When a switch key is pushed back, a moving contact comes down and has to meet this fixed one. The datum is the clamp's front face and this leaf's clamped mid-plane. The moving contact's underside, 50 mm ahead, stands about 3.9 mm up when open. It comes down to about 1.9 mm when closed, and in passing to about the datum, so this leaf must give way. Wanted are at least 1 mm of gap when open and 0.5 N when closed. The leaf's own silver rivet has a 2 mm shank and a head 0.6 mm high. Sleeves of 4 mm pass through at 4 and 16 mm behind the face; a 1.6 mm wire is soldered on 31 mm behind, 2.6 mm left of centre as seen from the clamp toward the contact. The circuit has 130 V and 8 mA. 8,000 a year.

The contact has to yield by over 2 mm and come back, so it is a spring: phosphor bronze strip, blanked, formed and tinned.

It is 10 mm wide and 0.8 mm thick. From the clamp's face to the contact is 50 mm, which gives 3 × 110,000 × 0.427 / 50³ = 1.1 N/mm.

The blade rises 1.5 mm on its way to the contact, and with half its thickness and the rivet's head the silver stands 2.55 mm up. That leaves a gap of about 1.3 mm when open. Closed, the leaf is pressed down about 0.65 mm, for 0.7 N. In passing it goes down about 2.5 mm, and bears 130 MPa.

It ends 3 mm past the contact, with rounded corners. The solder tail is 4.8 mm wide and lies to one side, where the wire comes down.

The model, in CadQuery:

```python
"""Lower leaf. Closed while the key is back."""

from math import atan, cos, radians, sin, tan
import cadquery as cq

WIRE_HOLE = 1.8
LEAF_BEND = 4
TAIL_W = 4.8
RIVET_D = 2
STACK_L = 20
INSULATOR_T = 2.5
STACK_HOLES = (4, 16)
SLEEVE_HOLE = 4.1
KEY_LEAF_W = 10
SHORT_T = 0.8
KINK = 1.5
KEY_NOSE = 4
CONTACT = 50
CONTACT_H = 0.6
CONTACT_GAP = 0.6
SHORT_REACH = CONTACT + 3
LONG_SLOPE = 1
SHORT_TAIL = STACK_L + 11
TAIL_OFFSET = (KEY_LEAF_W - TAIL_W) / 2
LONG_GRADE = tan(radians(LONG_SLOPE))
LEAN = INSULATOR_T - 2 * CONTACT_H  # how far this leaf would have to lean toward the moving contact's leaf to touch it

end = -SHORT_TAIL - 2.5
grade = LONG_GRADE + (LEAN - CONTACT_GAP) / (CONTACT - KINK)
slope = atan(grade)
tip_z = (SHORT_REACH - KINK) * grade
half_t = SHORT_T / 2
bend = (LEAF_BEND + 0.5) * SHORT_T  # bend radius at mid-thickness


def bend_point(radius, angle):
    """A point on the bend, by its radius and the angle turned so far."""
    return (KINK - bend * tan(slope / 2) + radius * sin(angle), bend - radius * cos(angle))


def leaf_plan():
    """A blade from its heel to the tip, with a narrow solder tail behind."""
    half_w = KEY_LEAF_W / 2
    tail_side = TAIL_OFFSET - TAIL_W / 2
    return (
        cq.Workplane("XY")
        .polyline([
            (end, tail_side),
            (-STACK_L, tail_side),
            (-STACK_L, -half_w),
            (SHORT_REACH, -half_w),
            (SHORT_REACH, half_w),
            (end, half_w),
        ])
        .close()
        .extrude(10, both=True)
        .edges("|Z").edges("not >X").fillet(0.6)
        .edges("|Z").edges(">X").fillet(KEY_NOSE)
        .faces(">Z").workplane(origin=(0, 0, 0))
        .pushPoints([(-y, 0) for y in STACK_HOLES]).hole(SLEEVE_HOLE)
        .pushPoints([(end + 2.5, TAIL_OFFSET)]).hole(WIRE_HOLE)
        .pushPoints([(CONTACT, 0)]).hole(RIVET_D)
    )


# side profile, bent up at the kink
leaf = (
    cq.Workplane("XZ")
    .moveTo(end, -half_t)
    .lineTo(*bend_point(bend + half_t, 0))
    .threePointArc(bend_point(bend + half_t, slope / 2), bend_point(bend + half_t, slope))
    .lineTo(SHORT_REACH + half_t * sin(slope), tip_z - half_t * cos(slope))
    .lineTo(SHORT_REACH - half_t * sin(slope), tip_z + half_t * cos(slope))
    .lineTo(*bend_point(bend - half_t, slope))
    .threePointArc(bend_point(bend - half_t, slope / 2), bend_point(bend - half_t, 0))
    .lineTo(end, half_t)
    .close()
    .extrude(10, both=True)
)

result = leaf.intersect(leaf_plan())
```
